This small piece sits on the short end of a lever and pushes a hand plane's blade sideways. It works inside the blade's slot, which is 11.2 mm wide, and must slide along it as the blade is set deeper.

Take the lever's upper face as zero. The lever is 1.9 mm thick and has a 4.6 mm hole for this piece. The blade lies from 0.7 to 2.7 mm above zero, and another plate covers it from 2.7 mm up. Below the lever there is 1.4 mm of free height.

The thumb's push arrives here as up to 370 N sideways. The joint to the lever must never work loose. It is oily and dusty in there. Make 20,000 a year.

A round head pushes the slot's wall equally well at any angle of the lever, so the piece is a disc on a stem. At 10.8 mm across it leaves 0.4 mm of play in the slot. It is 2.4 mm thick, so it reaches 1.7 mm into the 2 mm blade and stays 0.3 mm under the covering plate. The rims are rounded to 0.3 mm, to slide without catching.

The stem is 4.5 mm thick and fills the lever's hole with 0.1 mm to spare. Sideways, 370 N on its 15.9 mm² is 23 MPa in shear.

There is no height for a nut. The stem's end is peened over instead, to 6 mm across and 0.8 mm high, inside the 1.4 mm available. That calls for a soft steel: C10C, cold headed and zinc plated.

The part in CadQuery (millimetres):

```python
"""Lateral disc."""

import cadquery as cq

LEVER_T = 1.9
DISC_D, DISC_T, DISC_STEM, PEEN_D, PEEN_H = 10.8, 2.4, 4.5, 6, 0.8

disc = cq.Workplane("XY").circle(DISC_D / 2).extrude(DISC_T).edges("%CIRCLE").fillet(0.3)
stem = cq.Workplane("XY").circle(DISC_STEM / 2).extrude(-LEVER_T)
# peened end
peen = cq.Workplane("XY", origin=(0, 0, -LEVER_T)).circle(PEEN_D / 2).extrude(-PEEN_H)

result = disc.union(stem).union(peen)
```
